Underbody of a four-wheel delivery robot; it closes the body below the belt line. Datum: ground under the robot's middle, y rearward, z up, mm.

- Upper shells start at z 254.5; outline there: x ±260, nose y -404, tail y 410. A foam ring inside bridges the seam.
- Wheels: 216 across, x 192 to 260, axles at y ±155, z 108, moving 13 up and 5 down. Their hubs, 134 across, reach in to x 180, and a boss on each, 54 across, to x 172.5. Their arms, x 134 to 170, come down to z 84.
- Frame underside at z 83, with M6 threads at (±30,±105).
- A driver must reach vertical M5 screws from below at (±130,-377), (±130,396), heads at z 210. They hold brackets bonded inside the underbody's nose and tail.
- Air for a 54 mm duct at nose and at tail; water must run out there.
- Ground clearance at least 70.
- Stones, salt, sun. 60 a year.

A shell over 800 mm long, 60 times a year, calls for vacuum forming. ASA stands sun and salt, and a formed wall of 3 mm keeps it light. The sheet stretches to about 1.8 times its area, so it must start 5.5 to 6 mm thick.

The walls lean inward from the belt and then turn in a bevel to a floor at z 80. That is the draft the forming tool needs, and it lifts the lower edges of nose and tail at ramps.

Arches of 124 mm radius leave 16 mm round the tyre, more than its 13 mm of rise. The floor is notched from x 122 to 216, because the hubs reach down through it, and the arms' lowest parts would strike it when they drop.

Four 8 mm holes for M6 screws let the plastic grow in the heat; 18 mm washers keep the heads from pulling through. Three slots of 75 x 11 mm at each end give 2,400 mm2, a little more than the duct's 2,290 mm2, and drain the floor. Where the paths of the vertical screws cross the sloping end walls, slots 12 mm wide let the driver through. The rim is trimmed at z 253.

CAD program (build123d, mm):

```python
"""Belly pan."""

import math
from functools import cache
from itertools import product as pairs
from build123d import *

WALL = 3
HALF_W, SEAM_X = 260, 209  # half the width, and where the rounded corners meet nose and tail
BELLY_Z = 80
BELT_Z = 253
NOSE_Y, TAIL_Y = -368, 410  # where the rounded corners end, at x = SEAM_X
NOSE_CROWN = 36
FLAT_NOSE = -235
FLAT_TAIL = 350
FULL_NOSE = 0.1
FULL_TAIL = 0.75
PAN_ROWS = [(275, -1, -1.5), (BELT_Z, 0, 0), (205, 3, 5), (155, 9, 16), (106, 20, 34), (BELLY_Z, 44, 62)]  # height, inset at the sides, inset at the ends
ARCH_R, ARCH_X, NOTCH_X, NOTCH_L = 124, 196, (122, 216), 232
SILL_X = 130
SILL_BORE = 12
SILL_SLOT_Z = (142, 200)
AIR_SLOT = (75, 11)
AIR_SLOTS = list(pairs((-90, 0, 90), (-312, 312)))
WHEEL_Y = 155
WHEEL_R = 108
DROOP_Y = 105
PAN_SCREW_X = 30
PAN_HOLE = 8
HANDS = (1, -1)  # left, right
CORNERS = [(hand, end) for end in (-1, 1) for hand in HANDS]  # front left, front right, rear left, rear right
FAR = 900


def rod(d, start, end):
    way = Vector(end) - Vector(start)
    return Solid.make_cylinder(d / 2, way.length, Plane(start, z_dir=way))


def grid_of(wide, long):
    return sorted({(x * wide / 2, y * long / 2) for x in HANDS for y in HANDS})


def fullness(s, full):
    """How far a rounded corner has come from the straight side (s = 0) to nose or tail (s = 1)."""
    return s * math.sqrt(1 + full * (1 - s * s)) if s <= 1 else 1 + (1 - full) * (s - 1)


def plan_outline(z, side, end, inset):
    """The pan's outline from above: the belt line drawn in at the sides and ends, and a further inset all round."""
    half, nose, tail = HALF_W - side, NOSE_Y - NOSE_CROWN + end, TAIL_Y - end
    corners = []
    for stretch, seam, flat, full, mitre in ((nose / (NOSE_Y - NOSE_CROWN), NOSE_Y, FLAT_NOSE, FULL_NOSE, (0.58, -0.85)), (tail / TAIL_Y, TAIL_Y, FLAT_TAIL, FULL_TAIL, (0.1, 1))):
        x0, y0 = SEAM_X * half / HALF_W - mitre[0] * inset, seam * stretch - mitre[1] * inset
        for hand in HANDS:
            corners.append([Vector(hand * (half - inset - (half - inset - x0) * s * s), flat * stretch + (y0 - flat * stretch) * fullness(s, full), z) for s in (1, 0.9, 0.75, 0.5, 0.25, 0)])
    fl, fr, bl, br = corners
    return Face(Wire([Edge.make_three_point_arc(fr[0], (0, nose + inset, z), fl[0]), Edge.make_spline(fl), Edge.make_line(fl[-1], bl[-1]), Edge.make_spline(bl[::-1]),
                      Edge.make_line(bl[0], br[0]), Edge.make_spline(br), Edge.make_line(br[-1], fr[-1]), Edge.make_spline(fr[::-1])]))


@cache
def pan_body(depth=0):
    """The belly, that depth under the skin: a curved wall down to a crease, then a bevel to the floor."""
    square_to_wall = [(0, 1), (0, 1), (0, 1.01), (0, 1.03), (0.52, 0.9), (1, 0.43)]
    sections = [plan_outline(z + rise * depth, side, end, inset * depth) for (z, side, end), (rise, inset) in zip(PAN_ROWS, square_to_wall)]
    with BuildPart() as body:
        loft(sections[:-1])
        loft(sections[-2:], ruled=True)
    return body.part


def pan_notches():
    with BuildSketch() as notches:
        with Locations(*((hand * sum(NOTCH_X) / 2, end * WHEEL_Y) for hand, end in CORNERS)):
            RectangleRounded(NOTCH_X[1] - NOTCH_X[0], NOTCH_L, 10)
    return notches.sketch


def pan_screws():
    return grid_of(2 * PAN_SCREW_X, 2 * DROOP_Y)


def sill_slots():
    with BuildSketch() as slots:
        with Locations(*((hand * SILL_X, sum(SILL_SLOT_Z) / 2) for hand in HANDS)):
            SlotOverall(SILL_SLOT_Z[1] - SILL_SLOT_Z[0], SILL_BORE, rotation=90)
    return slots.sketch


def air_slots():
    with BuildSketch() as slots:
        with Locations(*AIR_SLOTS):
            SlotOverall(*AIR_SLOT)
    return slots.sketch


with BuildPart() as pan:
    add(pan_body())
    add(pan_body(WALL), mode=Mode.SUBTRACT)
    split(bisect_by=Plane.XY.offset(BELT_Z), keep=Keep.BOTTOM)
    for hand, end in CORNERS:
        add(rod(2 * ARCH_R, (hand * ARCH_X, end * WHEEL_Y, WHEEL_R), (hand * FAR, end * WHEEL_Y, WHEEL_R)), mode=Mode.SUBTRACT)
    with BuildSketch():
        add(pan_notches())
        add(air_slots())
        with Locations(*pan_screws()):
            Circle(PAN_HOLE / 2)
    extrude(amount=WHEEL_R, mode=Mode.SUBTRACT)
    with BuildSketch(Plane.XZ):
        add(sill_slots())
    extrude(amount=FAR, both=True, mode=Mode.SUBTRACT)

result = pan.part
```
